This closes the end of a battery tube on an underwater vehicle, carries its connectors and draws the packs out on their sled. One a year; 12 m of chlorinated water.

Datum: the tube's end face on its axis; x aft, y up.

- Tube: 107 mm outside; bored 103.8 mm for the first 9.5 mm, then 102.4 mm to a depth of 28 mm. Three 3.4 mm screw holes, 6 mm in, the first at the bottom.
- Two O-rings, 98 x 2.5.
- Motor socket, M16 x 1.5, at (-10, -7). M10 fittings at (20, -8), (14, -32) and (-14, -32). The longest threads are 20 mm.
- Outside, a handle on M4 screws at (±36, 20), 10 mm deep. Inside, a sled on M4 screws at (±18, 15), 8 mm deep.
- It may stand out 18 mm.
- A relief valve opens at 0.05 MPa inside.

Turned acetal takes all the threads, does not corrode and insulates round the live sockets.

The disc is 20 mm thick, 14 mm outside the tube and 6 mm inside, to match the longest fittings. Pressure alone asks far less: 1.24 x 0.118 x 51²/20² is about 1 MPa. A rim of 108 mm rests on the tube's end and takes the 970 N of water load.

The spigot is 26 mm long and hollow beyond the disc. Its first 9 mm fill the wider mouth, and the rest is 102.2 mm across. Two grooves, 1.9 mm deep, leave 2.0 mm for the 2.5 mm cord: a squeeze of 20%, low enough to draw by hand.

Three radial M3 threads hold the cap against inner pressure. At 0.05 MPa the push is 412 N, or 137 N a screw. They and the M4 threads are blind, so none opens a leak path.

CAD program (OpenSCAD, mm):

```openscad
// Battery cap.

$fn = 96;

PITCH = [[3, 0.5], [4, 0.7]];
GROOVE = [3.3, 1.9];  // 2.5 cord: width, depth
POD_SEAL_BORE = 102.4;
POD_CAP_T = 14;
POD_CAP_D = 108;
POD_CAP_FLOOR = 6;
POD_SPIGOT = 26;
POD_SCREW_IN = 6;
POD_MOUTH = 103.8;  // lets the O-rings pass the screw holes untouched
POD_MOUTH_L = 9;
POD_SEALS = [14, 20.5];
POD_PORTS = [[-10, -7], [20, -8]];  // the motor pack's socket first
POD_VALVE = [14, -32];
POD_VENT = [-14, -32];
MOTOR_THREAD = 16;
HANDLE_Y = 20;
HANDLE_SCREW = 36;
SLED_HOLES = [[-18, 12], [18, 12]];
SLED_Y = 3;
SIDES = [-1, 1];
eps = 0.01;

// A hole from z = 0 up to depth.
module drilled(d, depth) {
    translate([0, 0, -eps]) cylinder(d = d, h = depth + eps);
}

// Blind threads, with the tap drill's run-out below them.
module tapped(d, depth) {
    pitch = lookup(d, PITCH);
    drilled(d, depth);
    drilled(d - pitch, depth + 2 * pitch);
}

// Profile of the O-ring grooves in a spigot of the given radius.
module piston_grooves(radius, places) {
    for (z = places)
        translate([radius, z]) square([2 * GROOVE[1], GROOVE[0]], center = true);
}

module pod_screws(z, radius) {
    for (a = [30, 150, 270])
        rotate([0, 0, a]) translate([radius, 0, z]) rotate([0, -90, 0]) tapped(3, 7.2);
}

// z = 0 is the shoulder on the tube's end, and the spigot points to +z.
module pod_plug(diameter, rim, floor_z) {
    out = diameter / 2;
    step = POD_MOUTH / 2 - 0.1;
    spigot = POD_SEAL_BORE / 2 - 0.1;
    difference() {
        rotate_extrude($fn = 360) difference() {
            polygon([
                [0, -rim], [out - 2, -rim], [out, 2 - rim], [out, 0],
                [step, 0], [step, POD_MOUTH_L], [spigot, POD_MOUTH_L],
                [spigot, POD_SPIGOT - 1], [spigot - 1, POD_SPIGOT],
                [spigot - 10, POD_SPIGOT], [spigot - 10, floor_z], [0, floor_z]
            ]);
            piston_grooves(spigot, POD_SEALS);  // squeezed by a fifth, so that the cap draws by hand
        }
        pod_screws(POD_SCREW_IN, step);
    }
}

difference() {
    pod_plug(POD_CAP_D, POD_CAP_T, POD_CAP_FLOOR);

    translate([0, 0, -POD_CAP_T]) {
        translate(POD_PORTS[0]) drilled(MOTOR_THREAD, POD_CAP_T + POD_CAP_FLOOR + eps);
        for (p = [POD_PORTS[1], POD_VALVE, POD_VENT])
            translate(p) drilled(10, POD_CAP_T + POD_CAP_FLOOR + eps);
        for (a = SIDES)
            translate([a * HANDLE_SCREW, HANDLE_Y]) tapped(4, 11.2);
    }

    for (p = SLED_HOLES)
        translate([p[0], p[1] + SLED_Y, POD_CAP_FLOOR]) rotate([180, 0, 0]) tapped(4, 9.2);
}
```
